- 9,000 a year are needed, three to each horse bit.
- The piece rolls over the horse's tongue, on a rod through the mouthpiece.
- Datum: the middle of its own journal on the rod. The journal is 6.6 mm across and 11.8 mm long. At each end a 30° shoulder falls to a 5 mm neck.
- To reach its journal it must pass over a 6.6 mm ball at the rod's end. After that it must stay on its journal for good.
- The next barrels are centred 17.5 mm to either side. Slots between them must stay above 2.5 mm with all float taken up.
- Thickness: 11 mm at most.
- Load: up to 150 N across it, when one side of the jaw bears on it alone.
- Wet with saliva and chewed grass, without grease; it must rinse through. No sharp edges.

The piece has to go on over a ball as thick as its journal and then never come off, so it starts as a plain sleeve and is closed in place. I turn it from 316 stainless, which resists saliva and is ductile enough to roll.

A stock 6.8 mm drill gives 0.2 mm of play on the journal. Over the last 1 mm at each end the rim is rolled in at 30°, to an opening of 5.9 mm. That is 0.33 mm a side less than the journal, yet clear of the 5 mm neck. The matching slopes leave about 0.5 mm of end float, and water can run through.

The outside is 9.2 mm, for a 1.2 mm wall. At 14 mm long it leaves slots of 3.5 mm, or about 2.9 mm with the float taken up. Bearing pressure at 150 N is only about 2 MPa. The outer edges have R1 for the tongue, and the inner lips R0.2.

The part in FreeCAD (millimetres):

```python
"""Barrel. A loose sleeve. Its rims are rolled in past the shoulders of its journal, which keeps the gaps open."""

from math import radians, tan
import FreeCAD as App
import Part
from FreeCAD import Vector

EDGE_R = 1  # outer edges, and the length of each rolled-in rim
BARREL_D, BARREL_L = 9.2, 14
BARREL_BORE = 6.8
CONE = 30  # lips, to match the journal's shoulders
LIP_R = 0.2
SLOPE = tan(radians(CONE))


def circles(shape, radius):
    return [
        e for e in shape.Edges
        if isinstance(e.Curve, Part.Circle) and abs(e.Curve.Radius - radius) < 1e-5
    ]


end, bore = BARREL_L / 2, BARREL_BORE / 2
lip = bore - EDGE_R * SLOPE
profile = Part.makePolygon([
    Vector(-end, lip, 0),
    Vector(-end + EDGE_R, bore, 0),
    Vector(end - EDGE_R, bore, 0),
    Vector(end, lip, 0),
    Vector(end, BARREL_D / 2, 0),
    Vector(-end, BARREL_D / 2, 0),
    Vector(-end, lip, 0),
])
barrel = Part.Face(profile).revolve(Vector(0, 0, 0), Vector(1, 0, 0), 360)
barrel = barrel.makeFillet(LIP_R, circles(barrel, lip))
barrel = barrel.makeFillet(EDGE_R, circles(barrel, BARREL_D / 2))

result = barrel
Part.show(result)
```
